In a time relay's 50 Hz transformer, this part carries the flux through the windings and back, and is closed by a bar of 30 x 5 x 16 mm across its open end. Its tongue enters a bobbin with a bore of 10.3 x 16.3 mm, a length of 14.8 mm and cheeks 19.8 mm wide, all centred on the tongue's axis, and the closed core must drop into a cup that measures 30.3 x 25.3 mm at its floor. The primary has 4,900 turns and sees up to 242 V, at which the flux density should stay below 1.5 T; the whole is potted in epoxy, and the yearly need is 50,000.

Alternating flux would drive eddy currents through solid iron, so the part is a 16 mm stack of 0.5 mm laminations, stamped and interlocked in the die.

- **Tongue, 10 mm wide:** with about 95% iron in the stack it has 152 mm². At 242 V the flux density is 242 / (4.44 × 50 × 4,900 × 0.000152) = 1.46 T, just inside the limit.
- **Outer legs and yoke, 5 mm:** the flux splits in two behind the tongue, so half the width gives the same density.
- **Windows, 5 x 15 mm:** they clear the bobbin by 0.1 mm at each cheek and 0.2 mm in length. Two E's laid tip to tip leave two punchings of 5 x 30 mm, which is exactly the closing bar, so the windows needn't be scrap.

The steel's grade allows 4.0 W/kg at 1.5 T. This stack weighs 450 mm² × 16 mm × 0.95 × 7.65 g/cm³ = 52 g, so it loses at most about 0.2 W.

The part in build123d (millimetres):

```python
"""Core E."""

from build123d import *

SUB = Mode.SUBTRACT
CORE = 30
STACK = 16
TONGUE, LEG, CORE_WINDOW = CORE / 3, CORE / 6, CORE / 2


def box(x0, x1, y0, y1):
    """A rectangle between limits."""
    return Rectangle(abs(x1 - x0), abs(y1 - y0), mode=Mode.PRIVATE).moved(Pos((x0 + x1) / 2, (y0 + y1) / 2))


with BuildPart() as core:
    with BuildSketch():
        add(box(-CORE / 2, CORE / 2, -CORE_WINDOW / 2, CORE_WINDOW / 2 + LEG))
        with GridLocations(TONGUE + LEG, 0, 2, 1):
            Rectangle(LEG, CORE_WINDOW, mode=SUB)
    extrude(amount=STACK / 2, both=True)

result = core.part
```
